This piece carries the latch lever that keeps a drone's folding arm spread on the ground. Datum: the joint's split face (x = 0, outward positive) and the arm's axis (z = 0).

- Seat: the arm's flat top at z = 20, x = 0 to 20, 38 wide, with M3 threads at x = 10, y = ±15. Beyond it the arm's top drops to z = 15.
- Lever: 8 wide, on a 4 mm dowel, 20 long, at x = 28, z = 28. Pressed 10°, its heel must land on your piece at x = 44.4, z = 23.
- Spring: 5.8 diameter, at x = 38.5, from z = 21.8 up to the lever, 18 N.
- Safety plunger: M6 thread, across the arm at x = 20, z = 35.5, from the +y side.

The hook pulls the dowel inward with up to 250 N. A thumb may press 50 N on the lever, 57 outboard of the dowel. Hook play is set at assembly by shifting your piece. Outdoors; 360 a year.

A hard thumb settles the base. With the lever on its stop, 50 N x 57 / 16.4 gives 174 N at the heel, 11.4 mm beyond the ears. On a section 20 x 3 mm that is about 66 MPa, comfortable for 7075. The heel's height also asks for 3 mm.

The base is a T: 38 mm wide over the screws, then 20 mm wide out to x = 46, under the heel. At 1,500 N each and 0.15 friction, the two screws hold 450 N against the hook. The M3 holes are 3.4 mm, so the bracket slides 0.2 mm either way to set the hook.

Two ears, 5.9 mm thick, leave 8.2 mm for the lever. The dowel's bore is reamed to 3.98 mm, a press fit. Only the +y ear grows inward and up, to hold the plunger's thread. A recess 1.2 mm deep keeps the spring in place.

It is milled from flat bar, tumbled and anodised.

CAD program (CadQuery, mm):

```python
"""Latch bracket."""

import cadquery as cq

CLEAR = {3: 3.4, 4: 4.5, 5: 5.5, 6: 6.6}

HUB_GAP = 40
COLLAR_L = 20
KNUCKLE_TOP = [(COLLAR_L / 2, s * 15) for s in (-1, 1)]
PIVOT = (28, 28)
PIVOT_D = 4
LEVER_W = 8
BRACKET_T, BRACKET_X, BRACKET_W, EAR_W, EAR_L, EAR_TOP = 3, (1, 19, 46), 38, 20, 10, 33
BRACKET_TOP = HUB_GAP / 2 + BRACKET_T
SPRING_X = 10.5
CATCH_AT = (-8, 7.5)
CATCH_EAR = 6
CATCH_X, CATCH_Z, EAR_T = PIVOT[0] + CATCH_AT[0], PIVOT[1] + CATCH_AT[1], (EAR_W - LEVER_W) / 2 - 0.1


def block(x0, x1, y0, y1, z0, z1):
    return cq.Workplane("XY", origin=(x0, y0, z0)).box(x1 - x0, y1 - y0, z1 - z0, centered=False)


def pad(x0, x1, width, r):
    return (
        cq.Workplane("XY", origin=((x0 + x1) / 2, 0, HUB_GAP / 2))
        .rect(x1 - x0, width)
        .extrude(BRACKET_T)
        .edges("|Z")
        .fillet(r)
    )


x0, x1, x2 = BRACKET_X
part = (
    pad(x0, x1, BRACKET_W, 3)
    .union(pad(x0, x2, EAR_W, 3))
    .edges("|Z")
    .filter(lambda e: abs(e.Center().x - x1) < 0.01 and abs(abs(e.Center().y) - EAR_W / 2) < 0.01)
    .fillet(3.2)
)

# ears for the pivot, the +y one carried on to the catch
ear_x0, ear_x1 = PIVOT[0] - EAR_L / 2, PIVOT[0] + EAR_L / 2
ear_y0, ear_y1 = EAR_W / 2 - EAR_T, EAR_W / 2
part = (
    part.union(block(ear_x0, ear_x1, -ear_y1, -ear_y0, BRACKET_TOP, EAR_TOP))
    .union(block(CATCH_X - CATCH_EAR, ear_x1, ear_y0, ear_y1, BRACKET_TOP, EAR_TOP))
    .union(block(CATCH_X - CATCH_EAR, CATCH_X + CATCH_EAR, ear_y0, ear_y1, EAR_TOP, CATCH_Z + CATCH_EAR))
)

top = cq.Workplane("XY", origin=(0, 0, BRACKET_TOP))
screws = top.pushPoints(KNUCKLE_TOP).circle(CLEAR[3] / 2).extrude(-BRACKET_T)
seat = top.center(PIVOT[0] + SPRING_X, 0).circle(6.2 / 2).extrude(-1.2)
pin = cq.Workplane("XZ", origin=(PIVOT[0], EAR_W / 2, PIVOT[1])).circle((PIVOT_D - 0.02) / 2).extrude(EAR_W)
catch = cq.Workplane("XZ", origin=(CATCH_X, EAR_W / 2, CATCH_Z)).circle(6 / 2).extrude(EAR_T)

result = part.cut(screws).cut(seat).cut(pin).cut(catch)
```
